Forty of these a year carry the rear wheels of an indoor vehicle, two on each. All distances run outward from the chassis side plate. A 20 mm reamed socket opens at 10.5 mm and ends at -4 mm, with an M10 thread behind it. The wheel's hub fills the space from 10.5 to 66.5 mm and holds a 6204 bearing at each end, with a spacer between their inner rings. A 3 mm sheet with a 25 mm hole stands at 77 mm, give or take the welding error. The socket is reamed after welding, in line with this hole. The part goes in through that hole once the wheel is in place, and must clamp both inner rings against the socket's rim. The wheel load is 1,500 N.

One turned piece of C45 does the carrying and the clamping. A 19.98 mm seat slides through both bearings into the socket. At 66.5 mm it steps up to a 24.96 mm head, whose shoulder presses on the outer bearing's inner ring. An M10 screw through the 10.5 mm bore pulls it in. The tip stops 2 mm short of the socket's floor, so all the clamping force goes through the rings.

The head is 13.5 mm long and free to slide in the sheet's hole. It supports the outer end without fixing the distance between plate and sheet, which varies with the welding.

Bending is greatest at the outer bearing: 750 N x 19 mm over 726 mm³ is 20 MPa. Seat and head are turned in one chucking, so that they run true to each other.

The part in CadQuery (millimetres):

```python
"""Rear axle. Goes in from outside. One screw through it clamps both inner rings to the boss, while its head floats in the wheel housing, whatever the bay's width."""

import cadquery as cq

CLEAR = {3: 3.4, 4: 4.5, 5: 5.5, 6: 6.6, 8: 9, 10: 10.5, 12: 13.5}  # clearance holes, by thread
WHEEL_BAY = 77
REAR_HUB = 56
BOSS_NOSE = (WHEEL_BAY - REAR_HUB) / 2
AXLE_HEAD_D = 25
B6204 = (20, 47, 14)


def turned(points):
    """The half section of a round piece, as (diameter, z), to revolve about z."""
    return cq.Workplane("XZ").polyline([(d / 2, z) for d, z in points]).close()


AXLE_SOCKET = 14.5
REAR_AXLE_Z = (BOSS_NOSE - AXLE_SOCKET + 2, BOSS_NOSE + REAR_HUB, WHEEL_BAY + 3)  # tip, shoulder, head


def rear_axle_profile():
    (tip, shoulder, end), seat, head = REAR_AXLE_Z, B6204[0] - 0.02, AXLE_HEAD_D - 0.04  # g6 in the bearings and the boss, f7 in the wheel housing
    return [(CLEAR[10], tip), (seat - 2, tip), (seat, tip + 2), (seat, shoulder), (head - 0.6, shoulder), (head, shoulder + 0.5), (head, end - 0.5), (head - 1, end), (CLEAR[10], end)]


axle = turned(rear_axle_profile()).revolve(360, (0, 0, 0), (0, 1, 0))

result = axle
```
